A depth camera looks out through a robot's skirt at the floor ahead. It needs a seat that aims it and shuts out light from inside the body.

Datum: the robot's vertical axis and the floor. The middle of the camera's face lies 130 mm ahead and 680 mm up, and looks 30 degrees down. Its field is 68 degrees wide and 45 high. Two lenses and a projector span 44 mm. Its ears have 3.2 mm holes 70 mm apart, for small tapping screws from behind.

The skirt is 3 mm ABS with a window 84 wide and 42 high, centred at 663 mm. Its inner face there is a cone of 148 mm radius that narrows upward at 9 degrees. No hole or screw may show on its outside. The camera weighs 28 g. We need 500 a year.

With no screws allowed through the skirt, the hood has to be cemented, and ABS cements to ABS. It is printed: at 500 a year a mould for a funnel with a skewed, curved end would not pay. Black plastic keeps stray reflections out of the lenses.

The throat is 46 × 8 mm, just over the 44 mm that lenses and projector span. From there the walls open at the camera's own angles, 34 degrees to each side and 22.5 up and down, so they follow the edge of the view. Above and below the opening the wall is 9 mm thick, which gives a broad face for the cement.

The front end is cut to the skirt's inner cone with 0.05 mm for the joint. That face alone sets the 30 degree aim. The lower lip is rounded off with a radius of 120 mm, and laps the window's lower edge by 3 mm or more. With the same tip, a radius of 80 mm would cut too deep: at each lower corner of the window it would leave a slit about 10 mm long and up to 1 mm wide, without cement and open to the inside of the body. Two 2.4 mm pilot holes, 70 mm apart, take the camera's screws. The part prints standing on the camera's seat.

CAD program (CadQuery, mm):

```python
"""Camera hood. A funnel, cemented behind the skirt's window, that aims the depth camera. The origin is the middle of the camera's face, not the robot's axis and floor; Z is the line of sight, and Y the camera's way up."""

import math
import cadquery as cq

FORMED_WALL = 3
SKIRT_HEM, SKIRT_KNEE, SKIRT_SLOPE, WAIST_BLEND = (265, 132), (180, 480), 9, 250  # radius and height of the hem and of the flare's end
WAIST_R, WAIST_Z = 128, 860
DEPTH_Y = -130
DEPTH_Z = 680
DEPTH_TILT = 30
DEPTH_FIELD = (68, 45)
DEPTH_PITCH = 70
HOOD_BACK = (90, 26)
HOOD_THROAT = (46, 8)
HOOD_L = 60
HOOD_LIP = 41
HOOD_LIP_R = 120  # at 80 the lip would bare the window's lower corners
PILOT_D = 2.4
SIDES = (1, -1)  # the robot's left, then its right


def sin(degrees):
    return math.sin(math.radians(degrees))


def cos(degrees):
    return math.cos(math.radians(degrees))


def tan(degrees):
    return math.tan(math.radians(degrees))


DEPTH = cq.Plane(origin=(0, DEPTH_Y, DEPTH_Z), xDir=(1, 0, 0), normal=(0, -cos(DEPTH_TILT), -sin(DEPTH_TILT)))


def skirt_body(inset, past):
    """The room inside the skirt, which runs past both ends: a flare, a cone, a blend and a short cylinder."""
    (hem_r, hem_z), (knee_r, knee_z) = SKIRT_HEM, SKIRT_KNEE
    flare = 2 * math.degrees(math.atan2(hem_r - knee_r, knee_z - hem_z)) - SKIRT_SLOPE
    hem = (hem_r - inset * cos(flare), hem_z - inset * sin(flare))
    foot = (hem[0] + past * sin(flare), hem[1] - past * cos(flare))
    knee = (knee_r - inset * cos(SKIRT_SLOPE), knee_z - inset * sin(SKIRT_SLOPE))
    corner = (WAIST_R - inset, knee[1] + (knee[0] - WAIST_R + inset) / tan(SKIRT_SLOPE))
    blend = (WAIST_BLEND + inset) * tan(SKIRT_SLOPE / 2)  # from the corner to either end of the blend
    return (
        cq.Workplane("XZ")
        .moveTo(*foot)
        .lineTo(*hem)
        .tangentArcPoint(knee, relative=False)
        .lineTo(corner[0] + blend * sin(SKIRT_SLOPE), corner[1] - blend * cos(SKIRT_SLOPE))
        .tangentArcPoint((corner[0], corner[1] + blend), relative=False)
        .lineTo(corner[0], WAIST_Z + past)
        .lineTo(0, WAIST_Z + past)
        .lineTo(0, foot[1])
        .close()
        .revolve(360, (0, 0, 0), (0, 1, 0))
    )


def pair(pitch, y=0):
    return [(side * pitch / 2, y) for side in SIDES]


def funnel(back, wider, higher):
    wide, high = back
    return (
        cq.Workplane("XY")
        .rect(wide, high)
        .workplane(offset=HOOD_L)
        .rect(wide + wider, high + higher)
        .loft()
    )


spread = [2 * HOOD_L * tan(field / 2) for field in DEPTH_FIELD]
room = skirt_body(FORMED_WALL + 0.05, 20).val().moved(cq.Location(DEPTH).inverse)
lip = (
    cq.Workplane("XZ", origin=(0, 0, HOOD_LIP - HOOD_LIP_R))
    .circle(HOOD_LIP_R)
    .extrude(HOOD_L, both=True)
)
pilots = cq.Workplane("XY").pushPoints(pair(DEPTH_PITCH)).circle(PILOT_D / 2).extrude(8)

hood = (
    funnel(HOOD_BACK, 10, spread[1])
    .cut(funnel(HOOD_THROAT, spread[0], spread[1]))
    .intersect(cq.Workplane(obj=room))
    .intersect(lip)  # blunts the lower lip
    .cut(pilots)
)

result = hood
```
